Three fork sensors mark home and the two ends of a lift's travel. Each needs a bracket that holds it beside the column and lets us set its switching height by 3 mm up or down.

From the column's flat side face, with heights from the sensor's underside:
- The sensor weighs 4 g and lies flat. Its two M3 fixing holes are 16.25 and 35.25 mm out from the column, on a line square to it.
- The column has two M3 threads in that same line, 12.5 and 20.5 mm down at the middle setting.
- A thin flag travels vertically through the fork, 25.75 mm out. Its tip comes to within 7.5 mm of the line of holes, and must pass the bracket freely.

Sensors go on either side of the column, and one bracket should serve both. Filtered air, 23 °C. We use 450 a year.

A ledge at right angles to a wall is an angle section, so I saw slices from extruded aluminium 6063-T6, 40 × 30 × 5 mm. This needs no folding, and the 5 mm leg is thick enough to tap M3 for the sensor.

Each slice is 12 mm wide. It reaches 6 mm to either side of the line of holes and so stays 1.5 mm clear of the flag's tip. A wider slice would soon be struck. The 40 mm leg carries the sensor and ends 4.75 mm beyond its outer hole.

The 30 mm leg hangs down the column and has one slot, 3.4 mm wide, for both screws. Its centres are 14 mm apart: 8 mm between the screws plus 3 mm of setting each way. Two screws in one slot keep the bracket upright while its height is set. The slice is symmetrical, so it fits both sides.

The part in FreeCAD (millimetres):

```python
"""Sensor bracket."""

import FreeCAD as App
import Part
from FreeCAD import Vector

SIDES = (-1, 1)
CLEARANCE = {3: 3.4, 4: 4.5, 5: 5.5, 6: 6.6}
sheet = 1.5
column_rib_x, column_rib_t = 64, 12
column_side = column_rib_x + column_rib_t / 2
frame_w = 190
sensor_holes = 19
beam_x = (frame_w + sheet) / 2
ledge_l, ledge_w, ledge_leg, ledge_t, ledge_screws, ledge_adjust = 40, 12, 30, 5, (12.5, 20.5), 3


def make_sensor_bracket():
    """A slice of angle: the sensor lies on the leg along x, and the slot in the leg along y sets its height.
    x = 0 is the column's face and y = 0 the sensor's underside; y points down."""
    z = -ledge_w / 2
    profile = Part.makePolygon([
        Vector(0, 0, z),
        Vector(ledge_l, 0, z),
        Vector(ledge_l, ledge_t, z),
        Vector(ledge_t, ledge_t, z),
        Vector(ledge_t, ledge_leg, z),
        Vector(0, ledge_leg, z),
        Vector(0, 0, z),
    ])
    angle = Part.Face(profile).extrude(Vector(0, 0, ledge_w))

    r = CLEARANCE[3] / 2
    y0, y1 = ledge_screws[0] - ledge_adjust, ledge_screws[1] + ledge_adjust
    slot = Part.Wire([
        Part.LineSegment(Vector(0, y0, -r), Vector(0, y1, -r)).toShape(),
        Part.Arc(Vector(0, y1, -r), Vector(0, y1 + r, 0), Vector(0, y1, r)).toShape(),
        Part.LineSegment(Vector(0, y1, r), Vector(0, y0, r)).toShape(),
        Part.Arc(Vector(0, y0, r), Vector(0, y0 - r, 0), Vector(0, y0, -r)).toShape(),
    ])
    cuts = [Part.Face(slot).extrude(Vector(ledge_t, 0, 0))]

    # M3 threads for the travel sensor's screws
    for s in SIDES:
        x = beam_x - column_side + s * sensor_holes / 2
        cuts.append(Part.makeCylinder(3 / 2, ledge_t, Vector(x, 0, 0), Vector(0, 1, 0)))
    return angle.cut(cuts)


result = make_sensor_bracket()
Part.show(result)
```
